A toothed belt drives the palletizer's trolley, and its far pulley turns on a fixed, overhung axle that also sets the belt's tension. All distances count from the face of the mounting plate.

- **Behind the face:** the plate is 10 mm thick, with a slot 13 mm wide and 37 mm long. Then come a 5 mm washer and an M12 lock nut 14.4 mm high.
- **In front:** the pulley runs from 23 to 61 mm. It has a 6002 bearing (15 × 32 × 9 mm) flush in each end, with a spacer between the inner rings. A 3 mm washer and an M6 screw close the outer end.
- **Tension:** an M6 screw, parallel to the slot, pulls on the axle 11 mm from the face.

At the drive's peak both belt strands pull 1.6 kN, 3.2 kN together. The axle does not turn. 60 a year.

In front of the plate, the axle is stressed most where the bearing seat meets its shoulder, 19 mm from the pulley's middle. There 3,200 × 19 = 61 N m acts on 15 mm diameter, which is 184 MPa. Under a pull that comes and goes a sharp corner there starts cracks, so the corner has a radius of 0.25 mm. The bearing's own corner clears up to 0.3 mm. I choose C45, turned in one piece and blackened.

A 40 mm collar bears on the plate across the 13 mm slot, and an M12 tail 34 mm long passes plate, washer and nut. The collar has room for an M6 cross thread 11 mm up, where the tension screw pulls.

The moment is greatest at the plate: 3,200 × 42 = 134 N m. The collar bears out to 19 mm from its middle, so it tips if the nut clamps with less than 134 / 0.019 = 7.1 kN. Tightened to 45 N m above its running torque, the nut clamps with about 19 kN. That is 225 MPa in the tail's 84.3 mm², and normalized C45 yields at 305 MPa. The 80 N m usual for a class 8.8 screw would overstretch the tail.

The last 2 mm before the seat are only 19 mm in diameter, so they touch the bearing's inner ring and not its seal. The seat is 14.99 mm, for an easy push fit. It ends 0.5 mm short of the outer bearing's face, so the end washer clamps the rings and not the axle. The end is tapped M6, 16 mm deep.

The model, in CadQuery:

```python
"""Idler axle."""

import cadquery as cq

PITCH = {4: 0.7, 5: 0.8, 6: 1, 8: 1.25, 10: 1.5, 12: 1.75, 16: 2}
LEAD = 0.5
BEAM_W = 80
BEAM_Y = 120
BEAM_IN = BEAM_Y - BEAM_W / 2
BELT_Y = 122
PULLEY_W = 38
PULLEY_Y = BELT_Y - PULLEY_W / 2
JACK_Y = 91
IDLER_BEARING, AXLE_COLLAR_D, AXLE_SHOULDER_D, AXLE_TAIL = (15, 32, 9), 40, 19, 34  # 6002


def tap(body, face, d, depth):
    """Blind threads, drilled three pitches deeper."""
    body = body.faces(face).workplane().hole(d, depth)
    return body.faces(face).workplane().hole(d - PITCH[d], depth + 3 * PITCH[d])


def lathe_section(points):
    """Half a section, as (diameter, z), to revolve about z."""
    return cq.Workplane("XZ").polyline([(d / 2, z) for d, z in points]).close()


AXLE_COLLAR_L, AXLE_SEAT_D = PULLEY_Y - BEAM_IN, IDLER_BEARING[0] - 0.01
AXLE_L = AXLE_COLLAR_L + PULLEY_W - LEAD
SEAT_FILLET = 0.25  # the bearing's corner clears 0.3
AXLE_SECTION = [(0, -AXLE_TAIL), (9.6, -AXLE_TAIL), (12, 1.2 - AXLE_TAIL), (12, 0), (AXLE_COLLAR_D, 0), (AXLE_COLLAR_D, AXLE_COLLAR_L - 2),
                (AXLE_SHOULDER_D, AXLE_COLLAR_L - 2), (AXLE_SHOULDER_D, AXLE_COLLAR_L), (AXLE_SEAT_D, AXLE_COLLAR_L), (AXLE_SEAT_D, AXLE_L - LEAD),
                (AXLE_SEAT_D - 2 * LEAD, AXLE_L), (0, AXLE_L)]

# where the seat meets its shoulder
reach = AXLE_SEAT_D / 2 + 0.5
seat_corner = cq.selectors.BoxSelector(
    (-reach, -reach, AXLE_COLLAR_L - 0.1), (reach, reach, AXLE_COLLAR_L + 0.1), boundingbox=True
)

axle = (
    lathe_section(AXLE_SECTION)
    .revolve(360, (0, 0, 0), (0, 1, 0))
    .edges(seat_corner)
    .fillet(SEAT_FILLET)
)
axle = tap(axle, ">Z", 6, 16)

# for the tensioning screw
jack_hole = (
    cq.Workplane("YZ")
    .center(0, JACK_Y - BEAM_IN)
    .circle(6 / 2)
    .extrude(AXLE_COLLAR_D / 2, both=True)
)

result = axle.cut(jack_hole)
```
